This frame holds an encoder's circuit board 7 mm above a flat steel plate, square to the motor's shaft. Three M2.5 screws at radius 17 mm, at 60, 180 and 300 degrees, clamp board, frame and plate together, and two 2 mm dowels at the same radius, at 90 and 270 degrees, run through all three. A magnet holder 12.5 mm across turns in the middle, chips stand on the board's underside, leads pass outside a 43 mm circle, the space can reach 105 C, and the board must not sink or turn over the years; 50,000 are needed each year.

Plastic under a tight screw creeps at 105 C, and the board would sink with it. The frame is therefore moulded round three brass sleeves, 7 mm long, which take the clamping force. PBT-GF30 only keeps them in place, and keeps its size when damp.

Three posts, 6.2 mm across at the top, hold the sleeves. They are 6.8 mm high, 0.2 mm short of the board, so the board rests on brass alone. A ring 27.5 mm across with a 1.6 mm wall joins them. It is only 3 mm high, which leaves 4 mm for the chips above it, and its 24.3 mm opening clears the magnet holder.

Short arms link the ring to the posts and to two eyes with 2.2 mm holes for the dowels. The dowels fix the board's angle directly, so the frame's own accuracy doesn't enter into it. Ring, arms and posts taper, for a simple two-plate mould.

The part in CadQuery (millimetres):

```python
"""Encoder carrier."""

from math import atan2, cos, degrees, radians, sin, sqrt
import cadquery as cq

REAR_BEARING = (10, 26, 8)
WALL_AT = 94.5
LIP_AT = WALL_AT + REAR_BEARING[2]
SHIELD_AT = 104
STUD_R = 17
SHIELD_T = 1
HOLDER_GRIP = 2.6
HOLDER_WEB = 2.2
TARGET_T = 2.5
HOLDER_H = HOLDER_GRIP + HOLDER_WEB + TARGET_T
CHIP_GAP, CHIP_H = 1, 1.2
ENCODER_AT = LIP_AT + HOLDER_H + CHIP_GAP + CHIP_H
LIMITER_D, LIMITER_L = 4, ENCODER_AT - SHIELD_AT - SHIELD_T  # brass sleeves in the carrier's posts take the screws' load
CARRIER_D, CARRIER_WALL, CARRIER_RING_H, CARRIER_ARM_H, CARRIER_POST_D, CARRIER_EYE_D = 27.5, 1.6, 3, 2, 6.2, 4.6
CLEAR = {2: 2.2, 2.5: 2.7, 3: 3.4}


def polar(r, angle):
    return r * cos(radians(angle)), r * sin(radians(angle))


def ring_of(r, count, start=0):
    return [polar(r, start + 360 * k / count) for k in range(count)]


def board_holes(turn=0):
    """For the screws through steel plate, carrier and encoder board; angles count from +X."""
    return ring_of(STUD_R, 3, turn + 60)


def board_dowels(turn=0):
    return ring_of(STUD_R, 2, turn + 90)


r = CARRIER_D / 2
carrier = (
    cq.Workplane("XZ")
    .polyline([
        (r - CARRIER_WALL, 0),
        (r, 0),
        (r - 0.05, CARRIER_RING_H),
        (r - CARRIER_WALL + 0.05, CARRIER_RING_H),
    ])
    .close()
    .revolve(360, (0, 0, 0), (0, 1, 0))
)

# arms, two of them with an eye for a dowel
arm = cq.Workplane("XY").center(r + 0.6, 0).rect(3, 3).extrude(CARRIER_ARM_H, taper=1)
neck = STUD_R - sqrt((CARRIER_EYE_D / 2) ** 2 - 1.5**2)  # where the arm's sides run into the eye
eye_arm = (
    cq.Workplane("XY")
    .moveTo(r - 0.9, -1.5)
    .lineTo(neck, -1.5)
    .threePointArc((STUD_R + CARRIER_EYE_D / 2, 0), (neck, 1.5))
    .lineTo(r - 0.9, 1.5)
    .close()
    .extrude(CARRIER_ARM_H, taper=1)
)
for shape, places in ((arm, board_holes()), (eye_arm, board_dowels())):
    for x, y in places:
        carrier = carrier.union(shape.rotate((0, 0, 0), (0, 0, 1), degrees(atan2(y, x))))
carrier = carrier.cut(
    cq.Workplane("XY", origin=(0, 0, -1))
    .pushPoints(board_dowels())
    .circle(CLEAR[2] / 2)
    .extrude(LIMITER_L + 2)
)

# the posts end just short of the board
post = cq.Workplane(obj=cq.Solid.makeCone(CARRIER_POST_D / 2 + 0.15, CARRIER_POST_D / 2, LIMITER_L - 0.2))
for x, y in board_holes():
    carrier = carrier.union(post.translate((x, y, 0)))
carrier = carrier.cut(
    cq.Workplane("XY", origin=(0, 0, -1))
    .pushPoints(board_holes())
    .circle(LIMITER_D / 2)
    .extrude(LIMITER_L + 2)
)

result = carrier
```
